Both legs of a small toy robot hang from this piece in the pelvis. Datum: hip shaft axis at the body's middle; x to the rear, y up, z across.

It carries a steel shaft, 5 x 55, knurled over the middle 10, at (0, 0) and a hardened pin, 3 x 50, at (-9.5, -1.5), both along z and centred. Neither may turn or shift. The thighs' inner faces stand at z = ±15.5.

The front and rear torso shells close on it. Their grooves end at x = -18.35 and 7.35, where they are 16.06 wide and run from y = -2.43 to 0.83; they widen by 1° a side toward the seam at x = -5. Their openings round the shaft are 8.1 across, round the pin 6.4.

Below the shaft a rocker turns about an upright axis at x = 0: bore 2.72, hub from y = -8.7 to -5.3. The torso holds it from below.

Worst load, at z = 23.6: 360 N on the pin against 290 N on the shaft. A sideways pull on a foot is a separate case, of 4 N m. We need 100,000 a year.

The two steel rods must stay parallel and at a fixed distance under 360 N, so I mould the block round them in glass-filled nylon. No press fits, no later drilling.

Each rod gets a sleeve 30.2 long, 7.8 and 6 across at the middle, which leaves walls of about 1.4 and 1.5. The sleeves end 0.4 short of the thighs. A web 2.4 thick ties them together. Sleeves, web and tongue taper 0.6° from the middle, where the mould parts.

A flat tongue, 16 wide and 3.2 thick, fills the grooves of both shells. It is 25.6 long, and length is what helps: the leg's 3.4 N m becomes about 130 N at its ends.

The rocker runs on a 2.6 peg moulded underneath. A 4 mm shoulder above the hub leaves it 0.1 of play.

CAD program (CadQuery, mm):

```python
"""Hip block."""

import cadquery as cq

RIB_DRAFT = 0.6
HIP = (5, 83)
LINK_OFFSET = (-9.5, -1.5)
ROCKER_Z = 76
HIP_D = 5
LINK_PIN_D = 3
ROCKER_PIN_D = 2.6
BLOCK_HALF, HIP_SLEEVE_D, PIN_SLEEVE_D, BLOCK_WEB = 15.1, 7.8, 6, (80, 82.4)
TONGUE, TONGUE_Y, TONGUE_HALF = (-13.3, 12.3), (80.6, 83.8), 8  # front and rear, underside and top
ROCKER_HUB = (5.2, 3.4)
LINK_TOP = (HIP[0] + LINK_OFFSET[0], HIP[1] + LINK_OFFSET[1])


def post(at, d, z0, z1, draft=0):
    """A round of diameter d at z0; a positive draft narrows it toward z1."""
    return cq.Workplane("XY", origin=(*at, z0)).circle(d / 2).extrude(z1 - z0, taper=draft)


def make_hip_block():
    """It is moulded round hip shaft and hip pin, and carries the rocker on a peg; its tongues take the legs' moments into both torso shells.

    The shaft's axis, the brief's datum, lies at HIP = (5, 83) here: the origin is 5 in front of it and 83 below.
    """
    peg, hub_top, hub_foot = ROCKER_PIN_D / 2, ROCKER_Z + ROCKER_HUB[1] / 2 + 0.1, ROCKER_Z - ROCKER_HUB[1] / 2

    web = (
        cq.Workplane("XY")
        .moveTo(LINK_TOP[0], BLOCK_WEB[0])
        .rect(HIP[0] - LINK_TOP[0], BLOCK_WEB[1] - BLOCK_WEB[0], centered=False)
        .extrude(BLOCK_HALF, taper=RIB_DRAFT)
    )

    tongue_profile = (
        cq.Sketch()
        .rect(TONGUE[1] - TONGUE[0], TONGUE_Y[1] - TONGUE_Y[0])
        .vertices()
        .fillet(0.6)
    )
    tongue = (
        cq.Workplane("XY", origin=(sum(TONGUE) / 2, sum(TONGUE_Y) / 2, 0))
        .placeSketch(tongue_profile)
        .extrude(TONGUE_HALF, taper=RIB_DRAFT)
    )

    rocker_peg = (
        cq.Workplane("XY", origin=(HIP[0], 0, 0))
        .polyline([
            (0, hub_foot),
            (peg - 0.3, hub_foot),
            (peg, hub_foot + 0.3),
            (peg, hub_top),
            (2, hub_top + 0.05),
            (2, BLOCK_WEB[0] + 0.6),
            (0, BLOCK_WEB[0] + 0.6),
        ])
        .close()
        .revolve(360, (0, 0), (0, 1))
    )

    return (
        post(HIP, HIP_SLEEVE_D, 0, BLOCK_HALF, RIB_DRAFT)
        .union(post(LINK_TOP, PIN_SLEEVE_D, 0, BLOCK_HALF, RIB_DRAFT))
        .union(web)
        .union(tongue)
        .mirror("XY", union=True)
        .union(rocker_peg)
        .cut(post(HIP, HIP_D, -BLOCK_HALF, BLOCK_HALF))
        .cut(post(LINK_TOP, LINK_PIN_D, -BLOCK_HALF, BLOCK_HALF))
    )


result = make_hip_block()
```
